A folded landing leg must stay up by friction alone; its weight pulls it down with 85 N mm.

The leg's upper link is 15.6 mm thick and turns on a 5.95 mm pin between two cheeks 20 mm apart. On each side, between link and cheek, goes a disc spring (6.2 mm bore, 12.5 mm outside, 0.8 mm free height) that gives 145 N when pressed to 0.5 mm. We need the spacer that fills the rest of each gap, presses the spring to that height and rubs as the leg turns.

It must not seize or need grease, in rain and dust. Two on each of three legs, 200 aircraft: 1,200 a year.

The gap on each side is (20 - 15.6)/2 = 2.2 mm. The spring takes 0.5 of it, so the ring is 1.7 mm long. That length is the size that matters, because it sets the spring's force.

I turn the ring from acetal rod. Acetal slides dry on metal, doesn't rust and parts off cleanly.

- The bore is 6.1 mm, free on the pin.
- The outside is 8.5 mm, enough to carry the inner rim of the spring. The spring must go in with that rim toward the ring; the other way round it is hardly pressed. The rim bears at the spring's 6.2 mm bore, so the ring slips there first, at a radius of about 3.1 mm. With friction of 0.2, two sides hold 2 x 145 x 0.2 x 3.1 = 180 N mm, about 2.1 times the leg's weight.
- The edges are broken by 0.2 mm.

The friction value is an assumption, so the holding torque should be checked on the first legs.

CAD program (build123d, mm):

```python
"""Hip ring."""

import math
from build123d import *

TUBE = 20
THIGH_W = 15.6
PLAY = 0.2
PIVOT = 6
RING_D = 8.5
WAVE = 0.5


def outline(corners, plane=Plane.XY):
    """A sketch through corners (x, y), or (x, y, radius) where they are rounded."""
    points, ends = [Vector(*c[:2]) for c in corners], []
    for k, corner in enumerate(corners):
        at, radius = points[k], corner[2] if len(corner) > 2 else 0
        back, on = (points[k - 1] - at).normalized(), (points[(k + 1) % len(points)] - at).normalized()
        half = math.radians(back.get_angle(on)) / 2
        ends.append((at + back * radius / math.tan(half), at + (back + on).normalized() * radius * (1 / math.sin(half) - 1), at + on * radius / math.tan(half)) if radius else (at,))
    with BuildSketch(plane) as sketch:
        with BuildLine():
            for before, corner in zip(ends[-1:] + ends, ends):
                if (corner[0] - before[-1]).length > 1e-6:
                    Line(before[-1], corner[0])
                if len(corner) > 1:
                    ThreePointArc(*corner)
        make_face()
    return sketch.sketch


def half_section(corners):
    """A sketch of corners (radius, z), to revolve about z."""
    return outline(corners, Plane.XZ)


def shaft(steps, bore=0, edge=0.3, tip=None):
    """A turned piece along z: steps of (diameter, from, to), with its ends broken; the upper one by tip, if that differs."""
    corners = [(d / 2, z) for d, low, high in steps for z in (low, high)]
    (r0, z0), (r1, z1) = corners[0], corners[-1]
    with BuildPart() as piece:
        revolve(half_section([(bore / 2, z0), (r0 - edge, z0), (r0, z0 + edge), *corners[1:-1], (r1, z1 - (tip or edge)), (r1 - (tip or edge), z1), (bore / 2, z1)]), Axis.Z)
    return piece.part


long = (TUBE - THIGH_W) / 2 - WAVE + PLAY / 2
play = PLAY

result = shaft([(RING_D, 0, long - play / 2)], PIVOT + 0.1, 0.2)
```
